This piece carries a 1 kW servo motor on its machine and holds the front bearing. Measured from the mounting face, positive toward the motor: a pilot 110 h7 reaches to -6, and four M8 screws on a 145 mm circle, in the corners of a 130 mm square, are driven from the motor's side. A 52 x 15 mm bearing seats against a shoulder at 4 and is clamped by a plate with four M4 screws on a 72 mm circle. A 40 x 7 mm shaft seal seats at 1.5. The housing meets it at 18, with a bore of 122, 12 deep, sealed by a 1.5 mm cord; its outline is a cross, 129 over faces 87 wide.

Four M5 bolts arrive at (-37, 57) and each quarter turn, ending at 10.2. Winding parts inside 57 mm radius start at 24. The bearing brings 655 N across and 290 N along the shaft, and the motor reacts 14.4 N m. Hosed down; 20,000 a year.

Hub, ribs, bosses and flange in one piece at 20,000 a year call for die casting, in A380. The casting parts at 9 mm, inside the flange's edge, so the outside drafts both ways, and 0.5 mm of stock is left on the faces to be turned.

The bearing's load runs from a 61 mm hub through a 4.5 mm web and eight ribs to the rim; four bosses beside the hub take the M4 screws. The seat is 14.8 deep, so the 15 mm bearing stands 0.2 proud and the plate clamps it. Solid corners would be 12 to 18 mm thick, so they are cored from the mounting face down to skins of 4 mm, with bosses left round the screws.

The neck keeps the housing's cross, which leaves the M8 heads a straight way in, and each hole is spot-faced 16.5 for its washer. The M5 bolts get 7.8 mm of thread, outside the O-ring, so their holes can run through. The cord lies in a groove on the 121.96 mm spigot.

The part in CadQuery (millimetres):

```python
"""Front bracket."""

import math
import cadquery as cq

FRAME, BODY = 130, 129  # across the flange, and across the housing
HALF = BODY / 2
FACE_W = 87  # flat between two corner reliefs
RELIEF_R, EDGE_R = 6, 1.5
FLANGE_T, FLANGE_CORNERS_D, FLANGE_BLEND = 12, 165, 4
PILOT_D, PILOT_H = 110, 6  # 130 servo flange: pilot 110 h7
MOUNT_D, MOUNT_PCD = 9, 145  # four M8 bolts
SPOT_D, SPOT_DEPTH = 16.5, 0.2  # spot face for an ISO 7089 M8 washer
TIE_AT = (-37, 57)  # first of four tie bolts, in a pinwheel
TIE_M = 5
TIE_THREAD = 12
STOCK = 0.5  # on the machined faces of the die castings
PITCH = {2: 0.4, 3: 0.5, 4: 0.7, 5: 0.8, 8: 1.25}
TAP_DRILL = {2: 1.6, 3: 2.5, 4: 3.3, 5: 4.2, 8: 6.8}
HOUSING_X = 18
REGISTER = 122
REGISTER_PLAY, SPIGOT_L, SPIGOT_BORE = 0.04, 5.5, 116
GLAND_W = 2.15
GLAND_DEPTH = 1.15
GLAND_AT = 1.5
FRONT_BEARING, FRONT_BEARING_X = (25, 52, 15, 33.6), 4  # 6205: bore, outside, width, inner ring
SEAL, SEAL_SEAT_X = (24, 40, 7), 1.5  # DIN 3760, form AS
FRONT_PARTING = 9
FRONT_HUB_D, FRONT_WEB, FRONT_WALL = 61, 4.5, 3.2
RECESS_R, RECESS_FROM, RECESS_RIM, RECESS_DEPTH = 60.3, 11, 2.6, (8, 14)  # cores out the flange's corners; under the ear, under the body
MOUNT_BOSS_D, TIE_BOSS_D, PILOT_GROOVE = 15, 8.6, (23, 29, 2.5)
SEAL_SHOULDER_D, BEARING_RELIEF_D = 35, 44
RETAINER_X = FRONT_BEARING_X + FRONT_BEARING[2]
RETAINER_PCD = 72
RETAINER_NIP = 0.2  # the bearing stands proud of its hub, by 0.03 at the least
RETAINER_M = 4
RETAINER_THREAD = 8
RIB_T, RIB_TOP, BOSS_D, ROOT_R = 3, 11, 8, 0.6


def polar(r, angle):
    return r * math.cos(math.radians(angle)), r * math.sin(math.radians(angle))


def turned(points, angle):
    """Points (x, y) turned about the origin."""
    c, s = polar(1, angle)
    return [(x * c - y * s, x * s + y * c) for x, y in points]


def around(points, count):
    return [p for k in range(count) for p in turned(points, k * 360 / count)]


def slope(length, angle):
    return length * math.tan(math.radians(angle))


def section(points):
    """A half section (radius, z[, corner radius]), to revolve about Z."""
    sketch = cq.Workplane("XZ").moveTo(*points[0][:2])
    for before, (x, z, *radius), after in zip(points, points[1:], [*points[2:], points[0]]):
        if not radius:
            sketch = sketch.lineTo(x, z)
            continue
        r, corner = radius[0], cq.Vector(x, z)
        back = (cq.Vector(*before[:2]) - corner).normalized()
        ahead = (cq.Vector(*after[:2]) - corner).normalized()
        half = back.getAngle(ahead) / 2
        start = corner + back * (r / math.tan(half))
        middle = corner + (back + ahead).normalized() * (r / math.sin(half) - r)
        end = corner + ahead * (r / math.tan(half))
        sketch = sketch.lineTo(start.x, start.y).threePointArc((middle.x, middle.y), (end.x, end.y))
    return sketch.close()


def level(z):
    return cq.Workplane("XY", origin=(0, 0, z))


def corner_square(near, far):
    """A rounded square from (near, near) to (far, far)."""
    middle, side = (near + far) / 2, far - near
    return cq.Sketch().push([(middle, middle)]).rect(side, side).reset().vertices().fillet(RELIEF_R)


def cone(d, start, end, draft):
    """A drafted pin or boss, d across at its start."""
    return section([(0, start), (d / 2, start), (d / 2 - slope(abs(end - start), draft), end), (0, end)]).revolve()


def drill_depth(size, thread):
    return thread + 3 * PITCH[size]


def tapped(size, thread, through=None, mouth=0.2):
    """A countersunk, tapped hole from z = 0 downward; blind unless a depth is given to drill through."""
    r, core, deep = size / 2, TAP_DRILL[size] / 2, through or drill_depth(size, thread)
    below = [(core, -thread), (core, -deep), (0, -deep - slope(core, 20))]
    return section([(0, 0), (r + mouth, 0), (r, -mouth), (r, -thread), *below]).revolve()


TIES = around([TIE_AT], 4)
MOUNTS = around([polar(MOUNT_PCD / 2, 45)], 4)
RETAINER_SCREWS = around([polar(RETAINER_PCD / 2, 45)], 4)


def spigot(face, way):
    """A spigot with its O-ring groove, from the joint face to its tip; way is the direction in which it points."""
    r, root = (REGISTER - REGISTER_PLAY) / 2, REGISTER / 2 - GLAND_DEPTH
    steps = [(r, 0), (r, GLAND_AT), (root, GLAND_AT), (root, GLAND_AT + GLAND_W), (r, GLAND_AT + GLAND_W), (r, SPIGOT_L - 0.5), (r - 0.5, SPIGOT_L)]
    return [(x, face + way * z) for x, z in steps]


def front_bore():
    """Bearing seat, from the hub's face inward."""
    seat, top = FRONT_BEARING[1] / 2, RETAINER_X - RETAINER_NIP
    return [(seat + 0.5, top), (seat, top - 0.5), (seat, FRONT_BEARING_X), (BEARING_RELIEF_D / 2 - 1, FRONT_BEARING_X)]


def seal_bore():
    return [(SEAL[1] / 2 + 0.4, -PILOT_H), (SEAL[1] / 2, 1 - PILOT_H), (SEAL[1] / 2, SEAL_SEAT_X), (SEAL_SHOULDER_D / 2 - 1, SEAL_SEAT_X)]


def pilot_profile():
    return [(PILOT_D / 2 - 0.5, -PILOT_H), (PILOT_D / 2, 0.5 - PILOT_H), (PILOT_D / 2, 0)]


def flange_recess():
    """The cored hollow in one corner of the mounting face."""
    face, edge, under = -STOCK, FRAME / 2 - RECESS_RIM, FACE_W / 2 - FRONT_WALL
    middle, side = (edge + RECESS_FROM) / 2, edge - RECESS_FROM
    mouth = (
        cq.Sketch()
        .push([(middle, middle)])
        .rect(side, side)
        .reset()
        .circle(FLANGE_CORNERS_D / 2 - FRONT_WALL, mode="i")
        .circle(RECESS_R, mode="s")
        .vertices()
        .fillet(1.4)
    )
    recess = level(face).placeSketch(mouth).extrude(RECESS_DEPTH[1] - face, taper=2)
    recess = recess.faces(">Z").edges().fillet(ROOT_R)
    recess = recess.cut(level(RECESS_DEPTH[0]).placeSketch(corner_square(under, FRAME)).extrude(7, taper=-2))
    for (x, y), d, angle in ((MOUNTS[0], MOUNT_BOSS_D, 45), (TIES[3], TIE_BOSS_D, 0)):
        dx, dy = polar(10, angle)
        boss = level(face).center(x + dx, y + dy).slot2D(20 + d, d, angle).extrude(RECESS_DEPTH[1] + 1, taper=-2)
        recess = recess.cut(boss)
    return recess


def front_casting():
    face, nose, joint, tip, hub_top = -STOCK, -PILOT_H - STOCK, HOUSING_X + STOCK, HOUSING_X + SPIGOT_L + STOCK, RETAINER_X + STOCK
    floor, w, rim_r, hub_r = FRONT_WEB - PILOT_H, FACE_W / 2 - 0.2, SPIGOT_BORE / 2, FRONT_HUB_D / 2
    step = PILOT_D / 2 - FRONT_WALL

    def outer(e):
        """The outer edges of the ears and of the corner reliefs."""
        c = e.Center()
        near, far = sorted((abs(c.x), abs(c.y)))
        return (
            near > w - 1
            and FLANGE_T - 0.1 < c.z < joint - 0.5
            and (far > HALF - 3 or math.hypot(c.x, c.y) > FLANGE_CORNERS_D / 2 - 1)
        )

    def rib_root(e):
        """The edges where the ribs meet the hollow."""
        c = e.Center()
        r = math.hypot(c.x, c.y)
        return e.geomType() != "CIRCLE" and c.z < RIB_TOP - 0.1 and hub_r < r < rim_r and (c.z > 0 or r < step)

    relief = level(FLANGE_T).placeSketch(corner_square(w, 2 * w)).extrude(10, taper=-2)
    relief = relief.faces("<Z").edges().fillet(EDGE_R)

    flange = cq.Sketch().rect(FRAME, FRAME).circle(FLANGE_CORNERS_D / 2, mode="i").vertices().fillet(FLANGE_BLEND)
    casting = level(FRONT_PARTING).placeSketch(flange).extrude(joint - FRONT_PARTING, taper=1.5)
    casting = casting.union(level(FRONT_PARTING).placeSketch(flange).extrude(face - FRONT_PARTING, taper=1.5))
    for angle in (0, 90, 180, 270):
        casting = casting.cut(relief.rotate((0, 0, 0), (0, 0, 1), angle))
    casting = casting.edges().filter(outer).fillet(1.2)
    casting = casting.faces("<Z").edges().fillet(1.2)
    recess = flange_recess()
    for angle in (0, 90, 180, 270):
        casting = casting.cut(recess.rotate((0, 0, 0), (0, 0, 1), angle))
    casting = casting.union(cone(PILOT_D + 2 * STOCK + 0.3, face, nose, 2))
    casting = casting.union(cone(REGISTER + 2 * STOCK + 0.3, joint, tip, 2))

    # the hollow between hub and rim, the hub and its cored bores
    casting = casting.cut(section([
        (0, tip), (rim_r, tip), (rim_r - 0.7, FRONT_WALL, 1.5), (step, FRONT_WALL, 1), (step - 0.3, floor, 1.5),
        (hub_r + 0.7, floor, 2), (hub_r, hub_top), (0, hub_top),
    ]).revolve())
    seat, seal, shoulder = FRONT_BEARING[1] / 2 - STOCK, SEAL[1] / 2 - STOCK, FRONT_BEARING_X + STOCK
    casting = casting.cut(section([
        (0, hub_top), (seat + 0.2, hub_top), (seat - 0.2, shoulder, 0.6),
        (BEARING_RELIEF_D / 2 + 0.1, shoulder), (BEARING_RELIEF_D / 2 - 0.3, FRONT_BEARING_X - 1, 0.6),
        (SEAL_SHOULDER_D / 2 + 0.2, FRONT_BEARING_X - 1), (SEAL_SHOULDER_D / 2, SEAL_SEAT_X - STOCK),
        (seal - 0.2, SEAL_SEAT_X - STOCK, 1), (seal + 0.2, nose), (0, nose),
    ]).revolve())
    groove_in, groove_out, depth = PILOT_GROOVE
    casting = casting.cut(section([
        (groove_in, nose), (groove_in + 0.8, depth - PILOT_H, 1), (groove_out - 0.8, depth - PILOT_H, 1), (groove_out, nose),
    ]).revolve())

    # eight ribs, four of them with a boss for a retainer screw
    root = floor - 0.5
    ribs = (
        level(root)
        .polarArray((hub_r + rim_r) / 2, 0, 360, 8)
        .rect(rim_r - hub_r + 2, RIB_T + 2 * slope(RIB_TOP - root, 2))
        .extrude(RIB_TOP - root, taper=2)
    )
    casting = casting.union(ribs)
    casting = casting.edges().filter(rib_root).fillet(ROOT_R)
    bosses = (
        level(root)
        .polarArray(RETAINER_PCD / 2 - 1.5, 45, 360, 4)
        .slot2D(3 + BOSS_D + 1.2, BOSS_D + 1.2)
        .extrude(hub_top - root, taper=2)
    )
    return casting.union(bosses)


far, hub_top = FRAME, RETAINER_X - RETAINER_NIP
tip = HOUSING_X + SPIGOT_L
bracket = front_casting()
bracket = bracket.cut(section([
    (far, HOUSING_X), *spigot(HOUSING_X, 1), (SPIGOT_BORE / 2 - 5, tip), (SPIGOT_BORE / 2 - 5, hub_top),
    *front_bore(), (0, FRONT_BEARING_X), (0, far), (far, far),
]).revolve())
bracket = bracket.cut(section([
    (0, SEAL_SEAT_X), *seal_bore()[::-1], *pilot_profile(), (far, 0), (far, -far), (0, -far),
]).revolve())
bracket = bracket.cut(level(0).pushPoints(MOUNTS).circle(MOUNT_D / 2).extrude(FLANGE_T))
bracket = bracket.cut(level(FLANGE_T - SPOT_DEPTH).pushPoints(MOUNTS).circle(SPOT_D / 2).extrude(HOUSING_X))
for x, y in TIES:
    bracket = bracket.cut(tapped(TIE_M, TIE_THREAD, through=HOUSING_X).translate((x, y, HOUSING_X)))
for x, y in RETAINER_SCREWS:
    bracket = bracket.cut(tapped(RETAINER_M, RETAINER_THREAD).translate((x, y, hub_top)))

result = bracket
```
